A vertical-shaft petrol engine drives a mower spindle by V-belt. Design the pulley on the engine's shaft, for ten machines a year.

Distances are downward from the engine's mounting face:
- The shaft is 25 in diameter and ends at 50. It has an 8 mm key, and a shoulder at 11 for the pulley to seat on.
- An M10 bolt with a 30 mm washer goes into the shaft's end; washer and head are 11.7 high together.
- The belt is section A, 13 × 8, with its middle at 52. It runs 1:1 to a pulley of 80 pitch diameter.
- Another belt crosses beneath, its top at 71. Nothing may touch it.
- 12 N·m at most, 3,000 rpm, with an engine's jolts, dust and heat.

The belt runs just below the shaft's end, so the groove has to hang from a hub that reaches up to the shoulder. The pulley is 50 long: a rim 18 high at the bottom, and a hub of 50 diameter above.

The bolt decides the underside. Below a flat face at 61 its head would reach 72.7 and rub the crossing belt. I sink it in a recess 32 wide and 10 deep. Its floor lies at 51, 1 mm past the shaft's end, so the washer clamps the pulley and not the shaft. The head ends at 62.7, over 8 mm clear.

The rim is 86.6 mm, which puts the belt's pitch line at 80, and the groove has the 34 degree angle for small pulleys. Cast iron wears well against a belt. At ten a year it is turned from bar and the keyway broached. Powder coat goes everywhere but bore, groove, the hub's top and the recess's floor. The bolt clamps on those last two, and paint there would creep and slacken it.

CAD program (FreeCAD, mm):

```python
"""Engine pulley, drawn upward from its underside, which lies 61 below the engine's mounting face.

ENGINE_Z (that face) and PULLEY_Z (the underside) are heights above the ground.
"""

import math
import FreeCAD as App
import Part
from FreeCAD import Vector

KEY_RISE = {8: 3.3, 6: 2.8, 3: 1.4}  # depth of a DIN 6885 keyway in the hub, by its width
ENGINE_Z = 552
ENGINE_SHAFT_D = 25
ENGINE_SHOULDER = 11
PULLEY_PD = 80
PULLEY_Z = 491
PULLEY_W = 18
PULLEY_HUB_D = 50
ENGINE_PULLEY_L = ENGINE_Z - ENGINE_SHOULDER - PULLEY_Z
PULLEY_RECESS = (32, 10)
BELT_W = 13
BELT_OVER = 3.3
BELT_FLANK = 17
GROOVE_DEPTH = 11
PULLEY_D = PULLEY_PD + 2 * BELT_OVER


def tan(a):
    return math.tan(math.radians(a))


def keyed_bore(d, width, length):
    """A hub's bore with its DIN 6885 keyway toward +x."""
    bore = Part.makeCylinder(d / 2, length)
    keyway = Part.makeBox(d / 2 + KEY_RISE[width], width, length, Vector(0, -width / 2, 0))
    return bore.fuse(keyway).removeSplitter()


def pulley(bore, key, length):
    """A groove for an A belt, and a hub on top."""
    floor = BELT_W / 2 - GROOVE_DEPTH * tan(BELT_FLANK)
    wheel = Part.makeCylinder(PULLEY_D / 2, PULLEY_W)
    wheel = wheel.fuse(Part.makeCylinder(PULLEY_HUB_D / 2, length)).removeSplitter()
    ends = [e for e in wheel.Edges if isinstance(e.Curve, Part.Circle)]
    wheel = wheel.makeChamfer(0.5, [
        e for e in ends
        if e.Curve.Radius > PULLEY_PD / 2 or abs(e.Curve.Center.z - length) < 1e-6
    ])
    r, z = PULLEY_D / 2, PULLEY_W / 2
    section = Part.Face(Part.makePolygon([
        Vector(r, 0, z - BELT_W / 2),
        Vector(r, 0, z + BELT_W / 2),
        Vector(r - GROOVE_DEPTH, 0, z + floor),
        Vector(r - GROOVE_DEPTH, 0, z - floor),
        Vector(r, 0, z - BELT_W / 2),
    ]))
    groove = section.revolve(Vector(0, 0, 0), Vector(0, 0, 1), 360)
    return wheel.cut(groove).cut(keyed_bore(bore, key, length))


wheel = pulley(ENGINE_SHAFT_D, 8, ENGINE_PULLEY_L)
wheel = wheel.cut(Part.makeCylinder(PULLEY_RECESS[0] / 2, PULLEY_RECESS[1]))

result = wheel.removeSplitter()
Part.show(result)
```
